The top of a vertical scrubber motor must be closed, hold the upper bearing and let cooling air in. Heights are from the floor, radii from the motor axis.

- Motor housing: upper edge at 280, bore 135, outside 138.
- Upper bearing: 35 mm outside, from 282 to 293, with a wave washer above it that works at 2 mm height. The shaft ends at 293.
- Four M5 tie rods with nuts, at radius 62.5, 15° and every 90°, pull this part onto the housing.
- Fan just below: 110 mm diameter, top at 278. It draws air in near the centre and throws it outward; the two streams must not mix.
- Drip cap above: 1 mm sheet, underside at 305, held by two M4 x 12 screws at radius 22, 0° and 180°. They must stay tight under vibration.
- Rotor air gap 0.3 mm.
- Make 1,500 a year.

A 5 mm plate with a raised centre does all of this in one gravity die casting of A356. The spigot, 5 mm deep and 134.94 mm across, and the bearing seat are turned in one chucking, because any offset between them eats into the 0.3 mm air gap.

The seat runs up to a shoulder at 295. That leaves the 2 mm for the wave washer, which loads the bearing's outer ring. The boss is closed above it at 301, so drips can't reach the bearing.

Four curved inlets, 16 mm wide, lie round radius 34 over the inner part of the fan. The plate is solid outside radius 42 except for the rod holes, and keeps the fan's outlet away from its inlet.

Two posts carry the cap at 305. Their top 4 mm is drilled clear at 4.5 mm, so with the cap each screw stretches over 5 mm and holds its preload. 7 mm of thread remains engaged.

CAD program (OpenSCAD, mm):

```openscad
// End shield.

$fn = 96;

DRAFT = 2;
SHELL_R = 69;
SHELL_T = 1.5;
SHELL_TOP = 280;
CAP_TOP = 306;
CAP_T = 1;
CAP_SCREWS = [[22, 0], [22, 180]];
CAP_HOLE = 4.5;
CAP_RELIEF = 4;  // the posts are drilled clear above their threads, so the cap's screws stretch over 5 and stay tight
SHELL_BORE_R = SHELL_R - SHELL_T;
SPIGOT_IN = 57.5;
SPIGOT_H = 5;
MOTOR_BEARING = 35;
MOTOR_BEARING_W = 11;
UPPER_Z = 282;
PRELOAD_H = 2;
EYE_R = 14.5;
BOSS_R = 23;
SHIELD_T = 5;
SHIELD_BOSS_Z = 301;
TIE_BOLTS = [for (k = [0:3]) [62.5, 15 + 90 * k]];
INLET_R = 34;
INLET_W = 16;
INLET_ARC = 42;
eps = 0.01;

function unit(v) = v / norm(v);
function point(c) = [c[0], c[1]];

// The arc of radius r that rounds corner p, between its neighbours a and b.
function fillet(a, p, b, r, steps = 16) =
    let (
        u = unit(a - p),
        v = unit(b - p),
        half = acos(u * v) / 2,
        centre = p + unit(u + v) * r / sin(half),
        from = p + u * r / tan(half) - centre,
        start = atan2(from[1], from[0]),
        sweep = sign(cross(p - a, b - p)) * (180 - 2 * half)
    )
    [for (i = [0:steps]) centre + r * [cos(start + sweep * i / steps), sin(start + sweep * i / steps)]];

// A face through corners [u, v] or [u, v, radius].
module outline(corners) {
    n = len(corners);
    polygon([
        for (i = [0:n - 1])
            let (c = corners[i])
            each len(c) == 3
                ? fillet(point(corners[(i + n - 1) % n]), point(c), point(corners[(i + 1) % n]), c[2])
                : [c]
    ]);
}

// The outline, revolved about the Z axis.
module turned(corners) {
    rotate_extrude($fn = 240) outline(corners);
}

module polar(r, angle) {
    rotate(angle) translate([r, 0, 0]) children();
}

// A curved slot, centred at 45 degrees, that widens upwards.
module inlet() {
    start = 45 - INLET_ARC / 2;
    end = 45 + INLET_ARC / 2;
    height = SHIELD_T + 1;
    bottom = INLET_W / 2 - eps * tan(DRAFT);
    top = INLET_W / 2 + height * tan(DRAFT);
    translate([0, 0, SHELL_TOP - eps]) {
        rotate(start)
            rotate_extrude(angle = INLET_ARC)
                polygon([
                    [INLET_R - bottom, 0],
                    [INLET_R + bottom, 0],
                    [INLET_R + top, height + eps],
                    [INLET_R - top, height + eps]
                ]);
        for (angle = [start, end])
            polar(INLET_R, angle) cylinder(r1 = bottom, r2 = top, h = height + eps);
    }
}

// A hole of diameter d, from z down to the given depth.
module hole(d, z, depth) {
    translate([0, 0, z - depth]) cylinder(d = d, h = depth + eps);
}

SPIGOT_R = SHELL_BORE_R - 0.03;
SPIGOT_END = SHELL_TOP - SPIGOT_H;
MOTOR_SEAT_R = MOTOR_BEARING / 2 + 0.005;
CAP_TAP = CAP_RELIEF + 8.5;
SHIELD_TOP = SHELL_TOP + SHIELD_T;
PRELOAD_Z = UPPER_Z + MOTOR_BEARING_W + PRELOAD_H;
SHIELD_RIM = [[SPIGOT_R - 0.5, SPIGOT_END], [SPIGOT_R, SPIGOT_END + 1], [SPIGOT_R, SHELL_TOP]];
SHIELD_SEAT = [[MOTOR_SEAT_R + 0.5, SHELL_TOP], [MOTOR_SEAT_R, SHELL_TOP + 0.5], [MOTOR_SEAT_R, PRELOAD_Z], [EYE_R - 1, PRELOAD_Z]];

module shield_body(rim, seat) {
    difference() {
        union() {
            turned([
                [0, SHELL_TOP], [SPIGOT_IN, SHELL_TOP, 1.5], [SPIGOT_IN + 0.3, SPIGOT_END],
                each rim,
                [SHELL_R, SHELL_TOP], [SHELL_R - 0.2, SHIELD_TOP, 1.5],
                [BOSS_R + 0.6, SHIELD_TOP, 1.5], [BOSS_R, SHIELD_BOSS_Z, 2], [0, SHIELD_BOSS_Z]
            ]);
            for (p = CAP_SCREWS)
                polar(p[0], p[1])
                    translate([0, 0, SHIELD_TOP - 1])
                        cylinder(r1 = 5.2, r2 = 4.5, h = CAP_TOP - CAP_T - SHIELD_TOP + 1);
        }
        turned([
            [0, SHELL_TOP - eps], [seat[0][0], SHELL_TOP - eps],
            each seat,
            [EYE_R - 1.2, PRELOAD_Z + 2, 1.5], [0, PRELOAD_Z + 2]
        ]);
        for (k = [0:3])
            rotate(90 * k) inlet();
    }
}

// Under the cap
difference() {
    shield_body(SHIELD_RIM, SHIELD_SEAT);
    for (p = TIE_BOLTS)
        polar(p[0], p[1]) hole(2 * 2.75, SHIELD_TOP, SHIELD_T + SPIGOT_H + 1);
    // blind M4 threads, with their drilled run-out
    for (p = CAP_SCREWS)
        polar(p[0], p[1]) {
            hole(4, CAP_TOP - CAP_T, CAP_TAP);
            hole(4 - 0.7, CAP_TOP - CAP_T, CAP_TAP + 1.6 * 0.7);
            hole(CAP_HOLE, CAP_TOP - CAP_T, CAP_RELIEF);
        }
}
```
